We need the bearing for the output shaft of a small gear motor, on the side where the shaft comes out. It also centres the unit in the customer's bracket.

Measure from the plate's inner face, z = 0, outward. The plate is 0.9 mm thick and has a 4.10 mm hole with a 0.2 mm lead-in on the inner face. The shaft is 3 h6, greased, and turns at about 100 rpm both ways. It presses sideways with up to 35 N, at a rare hard stop. Outside, a 1 mm bracket with a 4 H8 hole lies on the plate. Inside, a 3.8 mm sleeve sits loosely on the shaft. Its end stands at z = -0.5 and should have 0.1 mm to move before it is stopped. Two pillars leave a circle of 6.9 mm free round the shaft. Yearly need: 100,000.

A round piece with three close diameters on one axis is turned from bar in brass C360, which cuts fast and runs well on a greased steel shaft.

A flange of 4.8 mm, 0.4 mm thick, lies against the plate's inner face. It stops the bush as it is pressed in and gives the sleeve its thrust face at z = -0.4. The seat is 4.12 mm, 0.02 tight in the plate.

At z = 0.8, still inside the plate, the seat steps down to the 4 h8 collar, so no corner keeps the bracket from lying flat. The collar stands 0.5 mm out, half the bracket's thickness.

The bore is reamed to 3.03 mm, because pressing in closes it by about 0.01. A 0.2 chamfer leads the shaft in and leaves 1.6 mm of bearing length: 35/(3 x 1.6) = 7.3 MPa.

CAD program (CadQuery, mm):

```python
"""Front bush."""

import cadquery as cq

PLATE = 0.9
PRESS = 0.02  # between the bush's seat and the plate's hole
RUN = 0.03  # a running or slipped bore is reamed so much over size; pressing a bush in takes about 0.01 of it
LEAD_IN, BREAK = 0.2, 0.1  # chamfers on bores and spigots, and where the wall has room for no more
SHAFT_D = 3
COLLAR_D, COLLAR_H = 4, 0.5
FRONT_BUSH_D = 4.1
FLANGE_D, FLANGE = 4.8, 0.4  # against the plate's inner face

bore = SHAFT_D + RUN

result = (
    cq.Workplane("XY", origin=(0, 0, -FLANGE))
    .circle(FLANGE_D / 2)
    .extrude(FLANGE)
    .faces(">Z")
    .workplane()
    .circle((FRONT_BUSH_D + PRESS) / 2)
    .extrude(PLATE - BREAK)
    .faces(">Z")
    .workplane()
    .circle(COLLAR_D / 2)
    .extrude(BREAK + COLLAR_H)
    .faces(">Z")
    .edges()
    .chamfer(BREAK)
    .faces(">Z")
    .workplane()
    .hole(bore)
    .faces("<Z")
    .edges(cq.selectors.RadiusNthSelector(0))
    .chamfer(LEAD_IN)
)
```
